This is the working body of a welding table, on which fixtures are pinned and bolted to the top and all four sides. From the centre of the top face, its 28.1 mm bores lie on a 100 mm grid out to x ±950 and y ±450. The sides stand 50 mm outside these, with bore rows 50 and 150 mm down in line with the grid and a half-pitch row at 100 mm; locking bolts clamp a 25 mm wall and need 60 mm free behind it. Four 88.9 mm round legs seat 200 mm below the top at x ±925, y ±425, each pulled up by an M24 stud standing 36 mm proud. It carries 30 kN spread, sagging under 0.5 mm, and weighs under 700 kg. Welding current returns through it. The shop makes 400 a year, and its mill cannot reach back over a ledge.

The bolts fix the wall, so stiffness has to come from depth. I cast plate, sides and ribs as one open-bottomed box in grey iron GJL-300, in resin sand from a pattern, with 1 degree of draft.

Three cross ribs 170 deep and two long ribs 150 deep run midway between the top bores. Their ends are cut back to 70 deep, which keeps about 66 free behind the side bores they would otherwise block.

Solid corners would fill the bores there, so each leg seats on a shelf 25 thick. An 11 boss makes room for 36 of thread and stops level with the lowest bores' edge.

The plate is cast 27 and the sides 28, then faced to 25 behind the bores. Over the shelves no cutter reaches, so cores form the 25 and the wall there is less exact. The outside stays bare to carry current.

The model, in CadQuery:

```python
"""Table top."""

from math import radians, tan
import cadquery as cq

LENGTH, WIDTH, DEPTH = 2000, 1000, 200
PLATE = 27  # as cast
APRON = 28  # as cast, at half depth
EDGE_BREAK = 1.5  # at 45 degrees on all twelve edges
BORE, PITCH = 28.1, 100  # weld table 28: 28.065 to 28.149
BORE_MOUTH = 31
GRIP = 25  # weld table 28: the wall that a locking bolt clamps on all five faces
BORE_DEPTH = GRIP + 10  # right through
SEAT_D = 40  # the cutter that faces the backs of the bores to the grip
PASS_WIDTH, PASS_CLEAR = 44, 12  # its way along an apron ends this far from a rib's middle
CORNER_ROOM = 180  # no cutter reaches over a leg pad, so the core forms the grip there
LINE_WIDTH, LINE_DEPTH = 0.8, 0.4  # scribed midway between the bores
DRAFT, CORNER_RADIUS, APRON_ROOT = 1, 15, 10
RIB, RIB_TIP = 14, 4  # thickness at half depth and edge radius
CROSS_RIBS = ((-500, 0, 500), 170, 8)  # places, depth, root radius
LONG_RIBS = ((-200, 200), 150, 6)
RIB_END, RIB_RELIEF = 70, 60  # each rib ends above the middle row of bores, for this far behind the apron
RELIEF_SLOPE, RELIEF_RADIUS = 15, 30
PAD, PAD_THICKNESS, PAD_EDGE, PAD_ROOT = 160, 25, 8, 6  # a shelf across each lower corner keeps its bores open
BOSS_D, BOSS_HEIGHT, BOSS_DRAFT, BOSS_ROOT = 54, 11, 10, 5  # makes the pad's thread 1.5 diameters long
PAD_MOUTH = 26
LEG_INSET = 75
THREAD = 24
PAD_THREAD = PAD_THICKNESS + BOSS_HEIGHT
COLUMNS, ROWS = LENGTH // PITCH, WIDTH // PITCH
LEG_X, LEG_Y = LENGTH / 2 - LEG_INSET, WIDTH / 2 - LEG_INSET
CORNERS = [(sx * LEG_X, sy * LEG_Y) for sy in (-1, 1) for sx in (-1, 1)]
APRONS = [(cq.Plane((n[0] * LENGTH / 2, n[1] * WIDTH / 2, -DEPTH / 2), (-n[1], n[0], 0), n), count)
          for n, count in [((0, -1, 0), COLUMNS), ((1, 0, 0), ROWS), ((0, 1, 0), COLUMNS), ((-1, 0, 0), ROWS)]]
FIELDS = [(cq.Plane.XY(), COLUMNS, ROWS),
          *[(apron, *grid) for apron, count in APRONS for grid in [(count, 2), (count - 1, 1)]]]
SPOT_FACES = [(x, y)
              for x in range((PITCH - LENGTH) // 2, LENGTH // 2, PITCH)
              for y in range((PITCH - WIDTH) // 2, WIDTH // 2, PITCH)
              if abs(x) < LENGTH / 2 - CORNER_ROOM or abs(y) < WIDTH / 2 - CORNER_ROOM]


def rounded_rect(width, height, radius):
    """A rectangle with rounded corners."""
    return cq.Sketch().rect(width, height).vertices().fillet(radius)


def seams(body, *parts):
    """The edges of a body where the faces of its parts meet, which are no edges of the parts themselves."""
    old = cq.Compound.makeCompound([edge for part in parts for edge in part.edges().vals()])
    return body.newObject([edge for edge in body.edges().vals()
                           if old.distance(cq.Vertex.makeVertex(*edge.positionAt(0.5).toTuple())) > 0.01])


def apron_passes():
    """Where the aprons' backs are faced, as (floor, length): from pad to pad under the rib ends, and higher in each bay."""
    for (apron, count), ribs in zip(APRONS, [CROSS_RIBS[0], LONG_RIBS[0]] * 2):
        end = (count * PITCH + RIB) / 2 - PAD
        bays = zip([-end, *ribs], [*ribs, end])
        for left, right, row in [(-end, end, 0), *[(*bay, PITCH / 2) for bay in bays]]:
            middle = apron.toWorldCoords(((left + right) / 2, row + SEAT_D / 2, -GRIP - PASS_WIDTH / 2))
            yield cq.Plane(middle, apron.xDir, (0, 0, 1)), right - left - 2 * PASS_CLEAR


def make_rib(span, depth):
    """A rib along X, cut back at both ends so that a locking bolt can open behind the apron."""
    end = span / 2
    relief = end - APRON - RIB_RELIEF
    foot = relief - (depth - RIB_END) * tan(radians(RELIEF_SLOPE))
    wider = DEPTH / 2 * tan(radians(DRAFT))
    section = (
        cq.Workplane("YZ")
        .polyline([(-RIB / 2 - wider, 0), (RIB / 2 + wider, 0), (RIB / 2 - wider, -DEPTH), (-RIB / 2 + wider, -DEPTH)])
        .close()
        .extrude(span, both=True)
    )
    return (
        cq.Workplane("XZ")
        .polyline([(-end, 0), (end, 0), (end, -RIB_END), (relief, -RIB_END),
                   (foot, -depth), (-foot, -depth), (-relief, -RIB_END), (-end, -RIB_END)])
        .close()
        .extrude(RIB, both=True)
        .edges("|Y")
        .filter(lambda e: abs(e.Center().z + RIB_END) < 1 and abs(e.Center().x) < end - 1)
        .fillet(RELIEF_RADIUS)
        .intersect(section)
        .edges("not |Y")
        .filter(lambda e: -depth - 1 < e.Center().z < -RIB_END + 1)
        .fillet(RIB_TIP)
    )


def make_hollow(stock=0):
    """The room under the plate, between aprons, ribs and leg pads; stock is left on the rim."""
    rim = cq.Workplane("XY", origin=(0, 0, -DEPTH - stock))
    wider = (DEPTH / 2 + stock) * tan(radians(DRAFT))
    room = (
        rim.placeSketch(rounded_rect(LENGTH - 2 * (APRON - wider), WIDTH - 2 * (APRON - wider), CORNER_RADIUS + wider))
        .extrude(DEPTH + stock - PLATE, taper=DRAFT)
        .edges(">Z")
        .fillet(APRON_ROOT)
    )
    pads = (
        rim.rarray(LENGTH, WIDTH, 2, 2)
        .placeSketch(rounded_rect(2 * (PAD + wider), 2 * (PAD + wider), PAD - LEG_INSET))
        .extrude(PAD_THICKNESS + stock, taper=DRAFT)
        .edges(">Z")
        .fillet(PAD_EDGE)
    )
    hollow = seams(room.cut(pads), room, pads).filter(lambda e: e.Center().z > -DEPTH + 1).fillet(PAD_ROOT)
    rooms = (
        cq.Workplane("XY", origin=(0, 0, -GRIP))
        .rarray(LENGTH - CORNER_ROOM - GRIP, WIDTH - CORNER_ROOM - GRIP, 2, 2)
        .placeSketch(rounded_rect(CORNER_ROOM - GRIP, CORNER_ROOM - GRIP, PAD_EDGE))
        .extrude(GRIP + PAD_THICKNESS - DEPTH)
        .edges("not |Z")
        .fillet(PAD_ROOT)
    )
    bosses = (
        cq.Workplane("XY", origin=(0, 0, -DEPTH + PAD_THICKNESS))
        .pushPoints(CORNERS)
        .circle(BOSS_D / 2)
        .extrude(BOSS_HEIGHT, taper=BOSS_DRAFT)
    )
    hollow = (
        hollow.union(rooms)
        .cut(bosses)
        .edges("%CIRCLE")
        .filter(lambda e: abs(e.radius() - BOSS_D / 2) < 0.01)
        .fillet(BOSS_ROOT)
    )
    for turn, span, places, depth, root in [(-90, WIDTH, *CROSS_RIBS), (0, LENGTH, *LONG_RIBS)]:
        rib = make_rib(span, depth)
        ribs = [rib.translate((0, place, 0)).rotate((0, 0, 0), (0, 0, 1), turn) for place in places]
        ribbed = hollow
        for rib in ribs:
            ribbed = ribbed.cut(rib)
        hollow = seams(ribbed, hollow, *ribs).fillet(root)
    return hollow


hollow = make_hollow()
block = cq.Workplane("XY").box(LENGTH, WIDTH, DEPTH).translate((0, 0, -DEPTH / 2))
top = (
    block.edges("|Z").chamfer(EDGE_BREAK)
    .intersect(block.edges("|Y").chamfer(EDGE_BREAK))
    .intersect(block.edges("|X").chamfer(EDGE_BREAK))
    .cut(hollow)
)
for floor, length in apron_passes():
    top = top.cut(cq.Workplane(floor).placeSketch(rounded_rect(length, PASS_WIDTH, SEAT_D / 2)).extrude(-DEPTH))
top = top.cut(
    cq.Workplane("XY", origin=(0, 0, -GRIP)).pushPoints(SPOT_FACES).circle(SEAT_D / 2).extrude(-PLATE)
)
# While the casting lies face down, the legs' threads take lifting eyes
top = (
    top.copyWorkplane(cq.Workplane(cq.Plane((0, 0, -DEPTH), (1, 0, 0), (0, 0, -1))))
    .pushPoints(CORNERS)
    .cskHole(THREAD, PAD_MOUTH, 90, PAD_THREAD)
)
line = cq.Sketch().polygon([(-LINE_WIDTH / 2, 0), (0, -LINE_DEPTH), (LINE_WIDTH / 2, 0), (-LINE_WIDTH / 2, 0)])
for side, count, run in [("XZ", COLUMNS, WIDTH), ("YZ", ROWS, LENGTH)]:
    top = top.cut(
        cq.Workplane(side).rarray(PITCH, PITCH, count - 1, 1).placeSketch(line).extrude(run / 2, both=True)
    )
for face, columns, rows in FIELDS:
    top = (
        top.copyWorkplane(cq.Workplane(face))
        .rarray(PITCH, PITCH, columns, rows)
        .cskHole(BORE, BORE_MOUTH, 90, BORE_DEPTH)
    )

result = top
```
